- Joins the steel tube inside an underarm support to the flat steel rail that it stands on.
- The rail is 96 mm long and 32 mm wide. Datum: the upper end of its top face, on the middle line.
- The tube is 25.4 mm in diameter and runs along the rail, above its middle line. Its underside is 22.2 mm above the rail at 4 mm from the datum, and 30.5 mm at 90 mm.
- Two M8 holes are tapped right through the rail, 24 and 70 mm from the datum. Taps and chips must come through.
- Beyond the rail the tube bends up toward the rider. In the worst case 981 N rests on one tube, about 200 mm level distance from the middle of the joint, in the plane of the bend. That plane leans 7 degrees outward, so about 100 N of the load also acts across it, 175 mm above the rail.
- Foam surrounds it all.
- Two in each machine, 800 a year.

A load of 981 N at 200 mm makes about 200 N m in the plane of the bend. A plate on edge is stiff in just that plane, so the joint is one piece of 6.35 mm S355, laser-cut and welded along both edges.

It is 86 mm long, nearly the whole rail, because length resists the moment best. Its top edge rises from 22.2 to 30.5 mm to follow the tube, so the weld has an even gap.

Two half-round cut-outs of 9 mm radius in the lower edge leave room over the tapped holes. They are the weak place: 50 mm of the foot remains, in three lands. The outer lands are far apart and do most of the work, and the stress there from this moment is about 41 MPa.

Sideways the plate is much weaker, so the joint relies on the rider's weight acting near the plane of the bend. The 100 N across that plane make 17.5 N m at the foot, whose section modulus that way is only 50 x 6.35² / 6 = 336 mm³. That adds 52 MPa, so the outer lands reach about 93 MPa, against a yield strength of 355 MPa. Black paint covers it with the welded frame.

The part in CadQuery (millimetres):

```python
"""Bolster web. X runs down along the rail, and its zero is 44 mm from the datum; Y runs up from the rail's top face.
Z runs through the plate from one side face, so the rail's middle line is at half the thickness."""

import math
import cadquery as cq

PLATE_HEAVY = 6.35
BOLSTER_SCREW_XS = (-20, 26)
BOLSTER_FRONT = -62
BOLSTER_ELBOW = 76
BOLSTER_R = 46
BOLSTER_NOSE_R = 36
BOLSTER_SEAT = 3
CORE_TUBE = (25.4, 2)
WEB = PLATE_HEAVY
RAIL = (-44, 52, 32, 9.53)

BOLSTER_CONE = math.atan((BOLSTER_R - BOLSTER_NOSE_R) / (BOLSTER_ELBOW - BOLSTER_FRONT - 34))
BOLSTER_NOSE = (BOLSTER_FRONT, BOLSTER_NOSE_R * math.cos(BOLSTER_CONE) - BOLSTER_SEAT)


def top(x):
    return BOLSTER_NOSE[1] + (x - BOLSTER_NOSE[0]) * math.tan(BOLSTER_CONE) - CORE_TUBE[0] / 2 / math.cos(BOLSTER_CONE)


x0, x1 = RAIL[0] + 4, RAIL[1] - 6

web = cq.Workplane("XY").polyline([(x0, 0), (x1, 0), (x1, top(x1)), (x0, top(x0))]).close().extrude(WEB)

# clear of the tapped holes
clearance = cq.Workplane("XY").pushPoints([(x, 0) for x in BOLSTER_SCREW_XS]).circle(9).extrude(WEB)

result = web.cut(clearance)
```
